The drone's front hatch needs something to seal against at its rear end. Please design that piece.

Datum is the plane where hatch and belly part, on the centreline. The hatch's inner face is about 225 mm out at each side and 55 mm up at the crown. A foam strip 6 mm wide and 3 mm thick goes between; it seals when pressed to 2 mm. Directly behind stands a closed wooden bulkhead. At each side a longeron runs past, its top 2 mm below the datum and its inner edge 185 mm out.

The only load is the foam's push, all round, each time the hatch is screwed down. Rain runs over the joint. One per aircraft, 24 a year.

The foam needs an even 2 mm gap under the hatch, so the piece is an arch that copies the hatch's inner face, set 2.1 mm inside it. It is laser-cut from 6 mm birch plywood, which makes its edge exactly as wide as the foam strip, and it is sealed because rain reaches it.

The bulkhead behind already closes the bay, so the middle can stay open. What remains is a rim 25 mm high at the crown and legs about 38 mm wide, with 25 mm radii in the inner corners. That is plenty for the push of soft foam.

The legs end 0.1 mm above the longerons, which leaves room for glue. The arch is bonded there and flat against the bulkhead, so it needs no screws.

The model, in build123d:

```python
"""Hatch landing. An arch on the bulkhead, which carries the hatch's rear seal.

Drawn flat: x runs across and y up, with the datum (the parting of hatch and belly) at y = 578. The face on z = 0 goes against the bulkhead.
"""

import math
from bisect import bisect
from functools import cache
from itertools import accumulate
from build123d import *

HANDS = SIDES = (1, -1)
BOND = 0.1  # glue between two faces
RIM = 0.2  # the curved face of a fuselage or boom shell begins this far from its parting
TRIM_R = 4  # corners of routed openings
PANEL = 6
CHORD_Z = 578  # the wing's chord plane, and the parting of belly, deck and hatch
NOSE_Z = 470  # tip of the nose
HULL_WALL, BELLY_DRAFT = 2, 0.046
HULL_CORNERS = {1: 42, -1: 55}
NOSE_JOINT_Y, HATCH_JOINT_Y, HULL_END_Y = -1110, -330, 530
MID_BODY = (222, 227, 341, NOSE_Z, CHORD_Z, 635)
HULL = [
    (-1455, 0, 0, NOSE_Z, NOSE_Z, NOSE_Z, NOSE_Z),
    (-1440, 34, 32, 448, NOSE_Z, 477, 494),
    (-1400, 73, 69, 422, NOSE_Z, 495, 524),
    (-1320, 128, 123, 389, NOSE_Z, 530, 564),
    (-1220, 174, 173, 364, NOSE_Z, 562, 595),
    (NOSE_JOINT_Y, 203, 208, 350, NOSE_Z, CHORD_Z, 616),
    (-1010, 216, 221, 343, NOSE_Z, CHORD_Z, 628),
    (-880, *MID_BODY),
    (HATCH_JOINT_Y, *MID_BODY),
    (100, *MID_BODY),
    (300, 214, 219, 347, NOSE_Z, CHORD_Z, 634),
    (430, 186, 191, 354, NOSE_Z, CHORD_Z, 623),
    (550, 140, 145, 363, NOSE_Z, CHORD_Z, 601),
]
SEAL_ROOM = 2
SILL_Z = 570
SILL_X = 185


def between(rows, t):
    """The row at t, on curves that pass through the given rows and never overshoot them."""
    steps = [b[0] - a[0] for a, b in zip(rows, rows[1:])]
    rates = [[(v - u) / h for u, v in zip(a, b)] for a, b, h in zip(rows, rows[1:], steps)]
    slopes = [rates[0], *([2 * p * q / (p + q) if p * q > 0 else 0 for p, q in zip(a, b)] for a, b in zip(rates, rates[1:])), rates[-1]]
    k = min(max(bisect([r[0] for r in rows], t) - 1, 0), len(steps) - 1)
    h, s = steps[k], (t - rows[k][0]) / steps[k]
    return [(1 + 2 * s) * (1 - s) ** 2 * a + s * (1 - s) ** 2 * h * p + s * s * (3 - 2 * s) * b + s * s * (s - 1) * h * q
            for a, b, p, q in zip(rows[k], rows[k + 1], slopes[k], slopes[k + 1])]


def evenly(values, steps, count):
    """So many values, equally far apart when measured by the steps between the given ones."""
    run = [0, *accumulate(steps)]
    spots = [(min(bisect(run, s := run[-1] * k / (count - 1)), len(steps)) - 1, s) for k in range(count)]
    return [values[i] + (values[i + 1] - values[i]) * ((s - run[i]) / steps[i]) for i, s in spots]


def curve(points):
    return Edge.make_spline(points, parameters=list(range(len(points))), scale=False)


def skirted(edges, side, skirt):
    """The edges, closed by a skirt with draft that reaches past the parting."""
    a, b = edges[0] @ 0, edges[-1] @ 1
    flare = (a - b).normalized() * (skirt / 10)
    corners = [b, Vector((b - flare).X, (b - flare).Y, -side * skirt), Vector((a + flare).X, (a + flare).Y, -side * skirt), a]
    return Wire([*edges, *(Edge.make_line(p, q) for p, q in zip(corners, corners[1:]))])


def pod_row(rows, y):
    tip = rows[0][0]
    return between([(math.sqrt(r[0] - tip), *r[1:]) for r in rows], math.sqrt(y - tip))[1:]


def pod_quarter(rows, corners, y, parting, side):
    """Points of a fuselage's or boom's outer face at y, from the parting to the crown or keel."""
    low, high, keel, foot, top, crown = pod_row(rows, y)
    (x0, x1), (start, end) = (low, high)[::side], ((max(top, parting), crown) if side > 0 else (foot, keel))
    if abs(start - parting) < 0.01:
        x0, start = x1, parting
    p, q = ((16 + (1.6 * size / corners[side]) ** 4) ** 0.25 for size in (x1, abs(end - start)))
    fine = [Vector(x0 + (x1 - x0) * k / 8, y, (start - parting) * k / 8) for k in range(8) if start != parting]
    for k in range(121):
        t = math.pi / 4 * (1 - math.cos(math.pi * k / 120))
        rise = (end - start) * math.sin(t) ** (2 / q)
        fine.append(Vector((x1 + BELLY_DRAFT * min(rise, 0)) * math.cos(t) ** (2 / p) if k < 120 else 0, y, start - parting + rise))
    steps = [b - a for a, b in zip(fine, fine[1:])]
    turns = [0, *(math.radians(a.get_angle(b)) for a, b in zip(steps, steps[1:]))]
    size = sum(s.length for s in steps)
    return evenly(fine, [s.length + 0.22 * size * t for s, t in zip(steps, turns)], 13)


def pod_section(rows, corners, y, parting, side, depth):
    """Half the outline at y, moved into the body by depth, square to its face."""
    here = pod_quarter(rows, corners, y, parting, side)
    behind = pod_quarter(rows, corners, y + 0.05, parting, side) if depth else here
    points = []
    for k, p in enumerate(here):
        along = Vector(-1, 0, 0) if k == len(here) - 1 else here[1] - p if k == 0 else (here[k + 1] - p).normalized() + (p - here[k - 1]).normalized()
        points.append(p + along.cross(behind[k] - p).normalized() * (depth * side) if depth else p)
    points[0] = Vector(points[0].X, points[0].Y, 0)
    return points + [Vector(-p.X, p.Y, p.Z) for p in points[-2::-1]]


def pod(rows, corners, span, parting, sides, depth, count):
    """A fuselage or boom between two values of y, whole or on one side of its parting, which lies on z = 0."""
    first, last = span
    fine = [first + (last - first) * (k / 300) ** 1.5 for k in range(301)]
    sizes = [pod_row(rows, y) for y in fine]
    steps = [math.hypot(v - u, 3 * math.dist(a, b)) for u, v, a, b in zip(fine, fine[1:], sizes, sizes[1:])]
    wires = []
    for k, y in enumerate(evenly(fine, steps, count)):
        halves = [pod_section(rows, corners, y, parting, side, depth) for side in sides]
        if k in (0, count - 1):
            halves = [[Vector(p.X, halves[0][len(points) // 4].Y, p.Z) for p in points] for points in halves]
        if len(sides) == 1:
            left, *middle, right = halves[0]
            rim = Vector(0, 0, sides[0] * RIM)
            wires.append(skirted([curve([left + rim, *middle, right + rim])], sides[0], 10 if depth else 2))
        else:
            upper, lower = halves
            wires.append(Wire([curve(upper), curve([upper[-1], *lower[-2:0:-1], upper[0]])]))
    return Solid.make_loft(wires)


@cache
def nose_body(depth):
    return pod(HULL, HULL_CORNERS, (HULL[0][0] + 1, NOSE_JOINT_Y + 10), NOSE_Z, SIDES, depth, 16)


@cache
def hull_half(side, depth):
    return pod(HULL, HULL_CORNERS, (NOSE_JOINT_Y - 8, HULL_END_Y + 8), CHORD_Z, [side], depth, 26)


def frame_outline(skins, y, parting):
    """The room between an upper and a lower face at y, as a face in (x, z)."""
    halves = []
    for side, skin in zip(SIDES, skins):
        points = []
        for k in range(49):
            low, high = 0, 1
            for _ in range(18):
                p = skin.position_at(k / 48, (low + high) / 2)
                low, high = ((low + high) / 2, high) if p.Y < y else (low, (low + high) / 2)
            points.append(Vector(p.X, p.Z + parting))
        halves.append(sorted((points, points[::-1]), key=lambda line: side * line[0].X)[1])
    upper, lower = halves
    right, left = (Vector(min(a.X, b.X, key=abs), parting) for a, b in ((upper[0], lower[-1]), (upper[-1], lower[0])))
    return Face(Wire([curve([right, *upper[1:-1], left]), curve([left, *lower[1:-1], right])]))


def hull_outline(y, sunk=0):
    """Its upper half may be sunk to carry a seal."""
    if y < NOSE_JOINT_Y:
        return frame_outline(nose_body(HULL_WALL + BOND).faces().filter_by(GeomType.BSPLINE).sort_by(Axis.Z)[::-1], y, NOSE_Z)
    return frame_outline([hull_half(side, HULL_WALL + BOND + sunk * (side > 0)).faces()[0] for side in SIDES], y, CHORD_Z)


def window(x, y, radius=TRIM_R):
    """A rectangle between two values of x and two of y."""
    with BuildSketch() as sketch:
        with Locations(((x[0] + x[1]) / 2, (y[0] + y[1]) / 2)):
            size = abs(x[1] - x[0]), abs(y[1] - y[0])
            RectangleRounded(*size, radius) if radius else Rectangle(*size)
    return sketch.face()


def plate(outline, openings, thick):
    with BuildPart() as flat:
        with BuildSketch():
            add(outline)
            if openings:
                add(openings, mode=Mode.SUBTRACT)
        extrude(amount=thick)
    return flat.part


openings = [window((-300, 300), (300, SILL_Z + PANEL + BOND), 0), window((-SILL_X, SILL_X), (500, 606), 25)]

result = plate(hull_outline(HATCH_JOINT_Y, SEAL_ROOM), openings, PANEL)
```
